This rod pulls a clamp arm down and swings it. Measure from the shoulder that backs the magnet holder, positive toward the arm, with the rod retracted.

- Toward the piston: holder 6 mm long with a 12 mm bore, then a 16 mm piston with a 12 mm pilot 2 mm deep, then an M10 x 1.25 thread.
- A 17 mm bore rubber ring, 2 mm thick, grips the rod beyond the shoulder.
- A fixed 8 mm pin points inward at 40.5 mm, its end 8.2 mm from the axis.
- A 25.6 mm cavity runs from 27 to 70 mm, a 16 mm bushing from there to 81 mm, and a seal and scraper to 93 mm.
- The arm seats at 101 mm. It has a 14 mm slot, 3.5 mm deep, takes an M10 screw, and refits in quarter turns.

Extending is 10 mm straight, then 90 degrees anticlockwise over 15 mm, seen from the arm. Load is 1,050 N at 50 mm offset. 3,000 a year.

The journal and the pin's track must be hard, while the arm's end carries 52.5 N m and must stay tough. I use 420 stainless, bought tempered to a 600 MPa yield, and harden only the skin where things slide. The rod is turned, its track and flats milled, then ground.

The track needs depth, so the rod swells to a 25 mm cam, 35 mm long, which passes through the cavity. The track is 5.5 mm deep: 8.13 mm wide on the straight, to hold the arm's direction, and 8.25 mm on the helix. A 7 mm blend joins them, so the arm slows instead of stopping dead. The track opens at the arm end, where the pin enters, and runs 10 degrees past the swing, so the pin is never the stop.

The journal is 15.95 mm. Two pairs of flats, 13.94 mm apart, give the four arm positions. A 30 degree ramp below them lifts the seal's lip onto the journal.

CAD program (build123d, mm):

```python
"""Piston rod, with Z from its piston end toward the arm; the shoulder that the brief measures from is at Z = 21.5.

Names that end in _AT are distances from the cylinder's closed end face with the rod retracted, where that shoulder is at 32.
"""

from math import asin, atan2, cos, hypot, radians, sin, tan
from build123d import *

ROD = 16
CLAMP_STROKE = 10
SWING_STROKE = 15
SWING = 90
RUNNING = 0.05
LOCATING = 0.04
END_ROOM = 0.5
EDGE = 0.3
CHAMFER = 0.5
LEAD_ANGLE = 20
RECESS = 1.5
PLATE_THICK = 7
HEAD_BUMPER_THICK = 4
HEAD_BUMPER_SUNK = 2.5
PISTON_AT = RECESS + PLATE_THICK - HEAD_BUMPER_SUNK + HEAD_BUMPER_THICK
PISTON_LENGTH = 16
PISTON_THREAD = 10
PILOT_D = 12
PILOT_DEPTH = 2
HOLDER_AT = PISTON_AT + PISTON_LENGTH
HOLDER_LENGTH = 6
SHOULDER_AT = HOLDER_AT + HOLDER_LENGTH
PIN_AT = 72.5
PIN_TIP = 8
ROD_AT = PISTON_AT + END_ROOM
JOURNAL_D = ROD - RUNNING
ROD_PILOT_D = PILOT_D - LOCATING
RELIEF_D = 8.2
RELIEF_LENGTH = 2.5
PILOT_AT = HOLDER_AT - PILOT_DEPTH + END_ROOM
COLLAR_D = 18
COLLAR_R = 1.5
CAM_AT = 40.5
CAM_END_AT = 75.5
CAM_D = 25
TRACK_WIDTH = PIN_TIP + 0.13  # of the straight; with the rod's side play, the clamped arm turns 0.6 degrees either way
HELIX_WIDTH = PIN_TIP + 0.25  # locates nothing, and leaves room for the quench
TRACK_DEPTH = 5.5
TRACK_FILLET = 1.5  # lies below the pin, which bears on 3.3 mm of straight flank or more
TRACK_BLEND = 7
TRACK_OVERRUN = 10  # degrees past the swing, so that the bumper stops the rod and the pin doesn't
TRACK_MOUTH_R = 2  # the cutter's run-out in the wheel relief
TRACK_FLOOR = CAM_D / 2 - TRACK_DEPTH
TRACK_R = (TRACK_FLOOR + TRACK_FILLET + CAM_D / 2) / 2
TRACK_AROUND = TRACK_R * radians(SWING)
HELIX_ANGLE = atan2(TRACK_AROUND - TRACK_BLEND, SWING_STROKE) + asin(TRACK_BLEND / hypot(TRACK_AROUND - TRACK_BLEND, SWING_STROKE))
BLEND_RUN = TRACK_BLEND * HELIX_ANGLE
SWING_RUN = BLEND_RUN + (SWING_STROKE - TRACK_BLEND * sin(HELIX_ANGLE)) / cos(HELIX_ANGLE)
TRACK_RUN = SWING_RUN + TRACK_R * radians(TRACK_OVERRUN) / sin(HELIX_ANGLE)
WHEEL_RELIEF_D = 15.5
WHEEL_RELIEF = 2.5
WHEEL_RELIEF_R = 0.5
ROD_LEAD_IN = 0.7  # short, to leave the arm a wide seat
ROD_END_D = JOURNAL_D - 2 * ROD_LEAD_IN * tan(radians(LEAD_ANGLE))
ROD_FLATS = 14  # two pairs, so that the arm goes on in four directions
ROD_FLATS_LENGTH = 6.5
FLATS_PLAY = 0.06
FLATS_LEDGE = 0.4
FLATS_RAMP = 30  # degrees; lifts the lip of the rod seal from the flats onto the journal
ROD_THREAD_DEPTH = 15
ROD_DRILL_DEPTH = 20
ARM_AT = 129.5
SLOT_DEPTH = 3.5
ROD_END_AT = ARM_AT + SLOT_DEPTH
ROD_LENGTH = ROD_END_AT - ROD_AT
M10 = 10
M10_PITCH = 1.5
M10_CORE = M10 - M10_PITCH
M10_CLEAR = 10.5
BOLT_POINT = 1


def steps(*bands):
    """Half section of a turned shape; each band is (diameter, from, to)."""
    with BuildSketch(Plane.XZ) as section:
        for d, start, end in bands:
            with Locations((0, start)):
                Rectangle(d / 2, end - start, align=Align.MIN)
    return section.sketch


def rims(piece, *places):
    """The round edges at each (diameter, height)."""
    rounds = piece.edges().filter_by(GeomType.CIRCLE)
    return [e for e in rounds for d, z in places if abs(e.radius - d / 2) < 1e-3 and abs(e.arc_center.Z - z) < 1e-3]


def rib_side(radius, z):
    """A plane that faces +X, the guide pin's side with the rod retracted, at that distance from the axis."""
    return Plane(origin=(radius, 0, z), x_dir=(0, 1, 0), z_dir=(1, 0, 0))


DOWN = (Align.CENTER, Align.CENTER, Align.MAX)


def track_plane(run, radius=TRACK_R):
    """The plane square to the cam track at that radius, so far along it from the end of the straight; its X points outward from the rod's axis."""
    lean = min(max(run, 0), BLEND_RUN) / TRACK_BLEND
    beyond = run - lean * TRACK_BLEND
    along = TRACK_BLEND * sin(lean) + beyond * cos(lean)
    turn = -(TRACK_BLEND * (1 - cos(lean)) + beyond * sin(lean)) / TRACK_R
    around = sin(lean) * radius / TRACK_R
    return Plane(origin=(0, 0, PIN_AT - CLAMP_STROKE - along - ROD_AT), x_dir=(cos(turn), sin(turn), 0),
                 z_dir=(sin(turn) * around, -cos(turn) * around, -cos(lean)))


def track_width(run):
    """The track opens through the blend from the straight's width to the helix's."""
    closed = 1 - min(max(run, 0), BLEND_RUN) / BLEND_RUN
    return HELIX_WIDTH - (HELIX_WIDTH - TRACK_WIDTH) * closed ** 2


def track_section(run, half=False):
    with BuildSketch() as section:
        with Locations((TRACK_FLOOR, 0)):
            RectangleRounded(TRACK_DEPTH + TRACK_FILLET, track_width(run), TRACK_FILLET, align=(Align.MIN, Align.CENTER))
        if half:
            split(bisect_by=Plane.ZX)
    return track_plane(run) * section.face()


def track_sections(start, end, count):
    return [track_section(start + (end - start) * k / (count - 1)) for k in range(count)]


def track_straight():
    """The straight run; it opens at the end of the cam, where the guide pin enters."""
    with BuildPart() as straight:
        with BuildSketch(rib_side(TRACK_FLOOR, CAM_END_AT + TRACK_MOUTH_R - ROD_AT)):
            RectangleRounded(TRACK_WIDTH, CAM_END_AT - CAM_AT, TRACK_MOUTH_R, align=(Align.CENTER, Align.MAX))
        extrude(amount=TRACK_DEPTH + TRACK_FILLET)
        fillet(straight.faces().sort_by(Axis.X)[0].edges(), TRACK_FILLET)
        split(bisect_by=track_plane(0), keep=Keep.BOTTOM)
    return straight.part


spigot, shoulder, cam, cam_end = (at - ROD_AT for at in (PILOT_AT, SHOULDER_AT, CAM_AT, CAM_END_AT))
track_end = track_plane(TRACK_RUN)
flat, ledge = (ROD_FLATS - FLATS_PLAY) / 2, ROD_LENGTH - ROD_FLATS_LENGTH
with BuildPart() as rod:
    revolve(steps((PISTON_THREAD, 0, spigot - RELIEF_LENGTH), (RELIEF_D, spigot - RELIEF_LENGTH, spigot), (ROD_PILOT_D, spigot, shoulder),
                  (COLLAR_D, shoulder, cam), (CAM_D, cam, cam_end), (WHEEL_RELIEF_D, cam_end, cam_end + WHEEL_RELIEF),
                  (JOURNAL_D, cam_end + WHEEL_RELIEF, ROD_LENGTH - ROD_LEAD_IN)), Axis.Z)
    with Locations((0, 0, ROD_LENGTH)):
        Cone(JOURNAL_D / 2, ROD_END_D / 2, ROD_LEAD_IN, align=DOWN)
    chamfer(rims(rod, (PISTON_THREAD, 0)), BOLT_POINT)
    chamfer(rims(rod, (CAM_D, cam), (CAM_D, cam_end)), CHAMFER)
    chamfer(rims(rod, (ROD_PILOT_D, spigot), (COLLAR_D, shoulder)), EDGE)
    fillet(rims(rod, (COLLAR_D, cam)), COLLAR_R)
    fillet(rims(rod, (WHEEL_RELIEF_D, cam_end)), WHEEL_RELIEF_R)
    # Cam track: straight, blend, helix and round end
    add(track_straight(), mode=Mode.SUBTRACT)
    loft(track_sections(0, BLEND_RUN, 7), mode=Mode.SUBTRACT)
    loft(track_sections(BLEND_RUN, TRACK_RUN, 13), mode=Mode.SUBTRACT)
    revolve(track_section(TRACK_RUN, half=True), Axis(track_end.origin, track_end.x_dir), 180, mode=Mode.SUBTRACT)
    # Flats and thread for the arm
    for pair in (Plane.XZ, Plane.YZ):
        with BuildSketch(pair):
            Polygon((flat, ROD_LENGTH), (flat, ledge), (flat + FLATS_LEDGE, ledge),
                    (ROD, ledge - (ROD - flat - FLATS_LEDGE) / tan(radians(FLATS_RAMP))), (ROD, ROD_LENGTH), align=None)
            mirror(about=Plane.YZ)
        extrude(amount=ROD, both=True, mode=Mode.SUBTRACT)
    with Locations((0, 0, ROD_LENGTH)):
        Hole(M10_CORE / 2, ROD_DRILL_DEPTH)
        CounterSinkHole(M10 / 2, M10_CLEAR / 2, ROD_THREAD_DEPTH, 90)

result = rod.part
```
